The lower cover of a picking arm's second link keeps juice and dust out of the elbow and stops the joint just past its ±150°, even with the drive pushing at 5 N m. From the elbow axis, and from the underside of the 6.35 mm plate that carries it, the cover meets a lid at height 23.85 (half-width 52 mm round the elbow, 47 at x 104, 31 at the square nose at x 155), where a 35 mm square tube leaves, its underside at height 6.35. Thread-forming 3.5 mm screws come up through 4.5 mm holes in the plate at x 88, y ±27; the link below has its top at −30.15, a hump up to −27 further out, and a stop block 8 mm high between radii 25 and 30 that fills 28° on the shoulder's side. A V-ring on the 32 mm elbow shaft runs on that top and seals the opening round the shaft. The plan is for 96 a year.

At 96 a year a mould for this shape wouldn't pay, so it is printed in PA12 powder, then sealed and painted. The skin is 2.5 mm thick.

A round neck, 68 mm across, drops from the shell to 2 mm above the link below and shrouds the joint. It turns juice away; dust that passes the gap is kept from the bearings by the V-ring. Inside it stands a stop lug of 28°, on the forearm's side. The two lugs meet at 180 − 28 = 152°, 2° past the working range. They overlap by 5 × 6 mm, so 5 N m at a 27.5 mm radius presses with 182 N, or 6 MPa.

The screws alone can't keep the neck off the stop block: they have 0.2 mm of play in the cover and 0.5 in the plate, and stand 88 mm from the elbow. The cover could shift 0.5 mm and swing 0.7° before its nose met the tube, which would put the neck 1.6 mm off centre and could bring the stop 2.7° early, inside the working range. So two ribs stand inside the shell, one on either side of the elbow, with 0.3 mm of play to the plate's end, which is round about the elbow at a radius of 37 mm. They hold the neck within 0.3 mm sideways; along the arm the screws let it move 0.7, so it lies at most 0.8 mm off centre. The stop then comes at most 1° early, still 1° past the working range. The neck's bore is 63 mm and clears the block by 1.5 mm, of which 0.7 is left at worst; a 61 mm bore, with 0.5, could still rub. At the stop one rib bears up to 182 N on a strip of about 2 × 5 mm, or 18 MPa, which printed PA12 carries.

The floor's outer face lies 6 mm under the plate, well clear of the hump, and rises toward the nose. Two 11 mm pillars carry the screw heads on 3 mm seats, and two plain pads support the plate nearer the elbow.

A lip 3 mm high locates the lid and sheds water. The nose is walled round the tube with 0.3 mm of play a side.

The part in build123d (millimetres):

```python
"""Forearm body. x and y count from the elbow axis; the plate's underside, PLATE2_Z, lies 158.15 above z = 0."""

import math
from functools import cache
from build123d import *

UP = (0, 0, 1)
DOWN = (0, 0, -1)
SIDES = (-1, 1)
ON_BASE = (Align.CENTER, Align.CENTER, Align.MIN)
CUT = Mode.SUBTRACT
THICK = 6.35
ELBOW_LIMIT = 150
OVERTRAVEL = 2
SHELL = 2.5
LINK_R = 52
NECK_R = 34  # its bore clears the stop block below by 1.5
NECK_GAP = 2
LINK1_CONE = 128
LINK2_FOOT, LINK2_SEAM, LINK2_TOP, LINK2_WAIST, LINK2_NOSE = 152, 182, 204, (104, 47), (155, 31)
TUBE = 35
LINK2_SCREWS, LINK2_PADS = ([(x, side * 27) for side in SIDES] for x in (88, 28))
STOP_LUG, LIP = (25, 30, 8), (3, 1.5, 0.3)  # inner radius, outer radius, height; height, wall, play
LINK_SEAT = 3
PLATE2_R, RIB_W, RIB_PLAY = 37, 8, 0.3  # radius of the plate's end at the elbow, and the ribs beside it
PLATE2_TOP = LINK2_SEAM - TUBE / 2
PLATE2_Z = PLATE2_TOP - THICK


def facing(at, way):
    """A place whose z points along way."""
    return Plane(at, z_dir=way).location


def rod(d, at, way, length, mode=Mode.ADD):
    with Locations(facing(at, way)):
        Cylinder(d / 2, length, align=ON_BASE, mode=mode)


def block(xs, ys, zs, mode=Mode.ADD):
    with Locations((min(xs), min(ys), min(zs))):
        Box(*(max(v) - min(v) for v in (xs, ys, zs)), align=Align.MIN, mode=mode)


def across(size):
    return -size / 2, size / 2


def bevelled(plan, seam, end, band, inset, blend):
    """A body that runs straight from its seam for the band's width, then slopes in by inset to a flat end."""
    way = 1 if end > seam else -1
    with BuildPart() as body:
        add(plan.moved(Pos(0, 0, seam)).faces())
        extrude(amount=band, dir=(0, 0, way))
        slope = abs(end - seam) - band
        extrude(body.faces().sort_by(Axis.Z)[-(way > 0)], amount=slope, taper=math.degrees(math.atan2(inset, slope)))
        if blend:
            fillet([e for e in body.edges().filter_by(Plane.XY) if abs(e.center().Z - seam) > 1], blend)
    return body.part


def stop_lug(z, limit, angle, x=0, reach=0):
    """One of two sectors in a joint's neck, which meet just beyond either end of its range"""
    (inner, outer, height), arc = STOP_LUG, 180 - limit - OVERTRAVEL
    with BuildSketch(Plane(Pos(x, 0, 0) * Rot(0, 0, angle - arc / 2) * Plane.XZ.location)) as lug:
        with Locations((inner, z)):
            Rectangle(outer - inner + reach, height, align=Align.MIN)
    revolve(lug.sketch, Axis((x, 0, 0), UP), arc)


def seam_lip(plan, seam):
    """It rises inside the lid, which it locates, and sheds water"""
    height, wall, play = LIP
    for z, inset in ((seam - height, SHELL - 0.5), (seam, SHELL + play)):
        with BuildSketch(Plane.XY.offset(z)) as ring:
            add(plan(inset))
            add(plan(SHELL + play + wall), mode=CUT)
        extrude(ring.sketch, amount=height)


def hollow_link(hull, foot, plate_z, neck_z, screws, limit):
    """Adds the lower half of a link: its hull, the neck over its joint, and the pillars that carry it on its plate."""
    add(hull(0))
    rod(2 * NECK_R, (0, 0, neck_z), UP, foot - neck_z)
    add(hull(SHELL), mode=CUT)
    rod(2 * (NECK_R - SHELL), (0, 0, neck_z), UP, foot + SHELL - neck_z, CUT)
    stop_lug(neck_z, limit, 0, reach=2)
    for x, y in screws:
        rod(11, (x, y, foot + 1), UP, plate_z - foot - 1)
        rod(3.9, (x, y, plate_z), DOWN, plate_z - foot, CUT)
        rod(7.5, (x, y, plate_z - LINK_SEAT), DOWN, plate_z - LINK_SEAT - foot, CUT)


def link2_plan(inset):
    """Round at the elbow, drawn in toward the forearm; it runs on past the nose, where the link is cut square."""
    (waist_x, waist), (nose_x, nose) = LINK2_WAIST, LINK2_NOSE
    r, lean = LINK_R - inset, math.asin((LINK_R - waist) / waist_x)
    start = (r * math.sin(lean), r * math.cos(lean))
    side = [start, (waist_x, (r - waist_x * math.sin(lean)) / math.cos(lean)), (nose_x + 24, nose - inset - 24 * (waist - nose) / (nose_x - waist_x))]
    with BuildSketch() as plan:
        with BuildLine():
            ThreePointArc(start, (-r, 0), (start[0], -start[1]))
            Polyline(*side, *[(x, -y) for x, y in side[::-1]])
        make_face()
        fillet(plan.vertices().filter_by_position(Axis.X, waist_x - 1, waist_x + 1), 90 - inset)
        fillet(plan.vertices().group_by(Axis.X)[-1], 22 - inset)
    return plan.sketch


def close_nose(skin):
    """Cuts a half of the second link square, and walls it round the forearm."""
    nose_x = LINK2_NOSE[0]
    with BuildPart() as wall:
        add(skin)
        block((nose_x - SHELL, nose_x), across(2 * LINK_R), (LINK2_FOOT, LINK2_TOP), Mode.INTERSECT)
    split(bisect_by=Plane.YZ.offset(nose_x - SHELL), keep=Keep.BOTTOM)
    add(wall.part)
    block((nose_x - 3 * SHELL, nose_x), across(TUBE + 0.6), (PLATE2_TOP - 0.3, PLATE2_TOP + TUBE + 0.3), CUT)


def link2_hull(inset):
    """Its underside rises toward the nose."""
    with BuildPart() as hull:
        add(bevelled(link2_plan(inset), LINK2_SEAM, LINK2_FOOT + inset, 11 - inset / 2, 13 - inset / 2, 6 - inset))
        split(bisect_by=Plane((LINK2_WAIST[0], 0, LINK2_FOOT + inset), z_dir=(-0.17, 0, 1)), keep=Keep.TOP)
    return hull.part


def plate_ribs():
    """They stand inside the shell on either side of the elbow, and centre the neck on the plate's round end."""
    near, low = PLATE2_R + RIB_PLAY, PLATE2_Z - 4
    rib = [(near, low), (near + 2, low), (near + 8.5, PLATE2_TOP), (near + 1, PLATE2_TOP), (near, PLATE2_TOP - 1)]  # its back lies within the skin
    with BuildSketch(Plane.YZ) as ribs:
        for side in SIDES:
            Polygon(*[(side * y, z) for y, z in rib][::side], align=None)
    extrude(ribs.sketch, amount=RIB_W / 2, both=True)


@cache
def make_forearm_body():
    with BuildPart() as body:
        hollow_link(link2_hull, LINK2_FOOT, PLATE2_Z, LINK1_CONE + NECK_GAP, LINK2_SCREWS, ELBOW_LIMIT)
        seam_lip(link2_plan, LINK2_SEAM)
        close_nose(link2_hull(0))
        for x, y in LINK2_PADS:
            rod(8, (x, y, LINK2_FOOT + 1), UP, PLATE2_Z - LINK2_FOOT - 1)
        plate_ribs()
    return body.part


result = make_forearm_body()
```
